Each of a small rover's two wheel motors hangs under the deck, and something has to draw it up tight. Take the motor's axis as datum.

The gearbox is a 25 mm cylinder, 21 mm long. Above it sits a saddle, 24.6 mm wide and 11 mm long along the axis. Its wings reach 24 mm to either side, and their undersides lie 16.5 mm above the axis. M2 clearance holes pass through wings and deck 20 mm either side of the axis; nuts go on top of the deck.

The wheel pushes up with 2.4 N, 48.5 mm outboard of the saddle's middle, so about 115 N mm tries to tip the motor. Another screw takes the motor's torque. The floor is 32.5 mm below the axis. The motor gets warm. We build 100 of these a year.

The motor must not rock, so this piece has to squeeze and not just hang. I make it a U round the gearbox, 11 mm long like the saddle, with 3 mm walls and two feet for the screws. The feet end 0.5 mm short of the saddle's wings, so tightening loads the gearbox before the feet can touch.

To keep the gearbox from lifting at one end of the clamp takes about 115 / (11 / 6) = 63 N from the two screws together. If each screw pulls 50 N, 6 mm from the middle of the wall, the wall bends most: 50 x 6 / (11 x 3² / 6) = 18 MPa, under half of what PETG bears. The feet are 3.5 mm thick, with a 1.5 mm fillet in the corner.

It is printed solid in PETG, which stands a warm motor better than PLA. It lies on its side on the bed, so the pull through walls and feet runs along the layers and can't part them. A 0.8 mm chamfer at the mouth leads the gearbox in.

The model, in CadQuery:

```python
"""Motor strap. Its feet stop short of the saddle, so that the two screws squeeze the gearbox."""

import cadquery as cq

SIDES = (1, -1)  # the two sides of the motor's axis, along y
M2_CLEAR = 2.4
DECK_T = 3
DECK_TOP = 54
DECK_UNDER = DECK_TOP - DECK_T
WHEEL_R = 32.5
MOTOR_D = 25
CLAMP_W = 11
CLAMP_BOLT_Y = 20
CLAMP_L = 48
STRAP_T, STRAP_FOOT, CLAMP_GAP = 3, 3.5, 0.5
SADDLE_WING = 2
CLAMP_RISE = DECK_UNDER - WHEEL_R

top = CLAMP_RISE - SADDLE_WING - CLAMP_GAP
inner = MOTOR_D / 2
outer = inner + STRAP_T

strap = (
    cq.Workplane("YZ")
    .moveTo(-CLAMP_L / 2, top)
    .lineTo(-CLAMP_L / 2, top - STRAP_FOOT)
    .lineTo(-outer, top - STRAP_FOOT)
    .lineTo(-outer, 0)
    .threePointArc((0, -outer), (outer, 0))
    .lineTo(outer, top - STRAP_FOOT)
    .lineTo(CLAMP_L / 2, top - STRAP_FOOT)
    .lineTo(CLAMP_L / 2, top)
    .lineTo(inner, top)
    .lineTo(inner, 0)
    .threePointArc((0, -inner), (-inner, 0))
    .lineTo(-inner, top)
    .close()
    .extrude(CLAMP_W / 2, both=True)
)
strap = (
    strap.edges("|X")
    .filter(lambda e: abs(e.Center().z - top + STRAP_FOOT) < 0.01 and abs(e.Center().y) < CLAMP_BOLT_Y)
    .fillet(1.5)
)
strap = (
    strap.edges("|X")
    .filter(lambda e: abs(e.Center().z - top) < 0.01 and abs(e.Center().y) < CLAMP_BOLT_Y)
    .chamfer(0.8)
)
strap = (
    strap.faces(">Z")
    .workplane(origin=(0, 0, top))
    .pushPoints([(0, s * CLAMP_BOLT_Y) for s in SIDES])
    .hole(M2_CLEAR)
)

result = strap
```
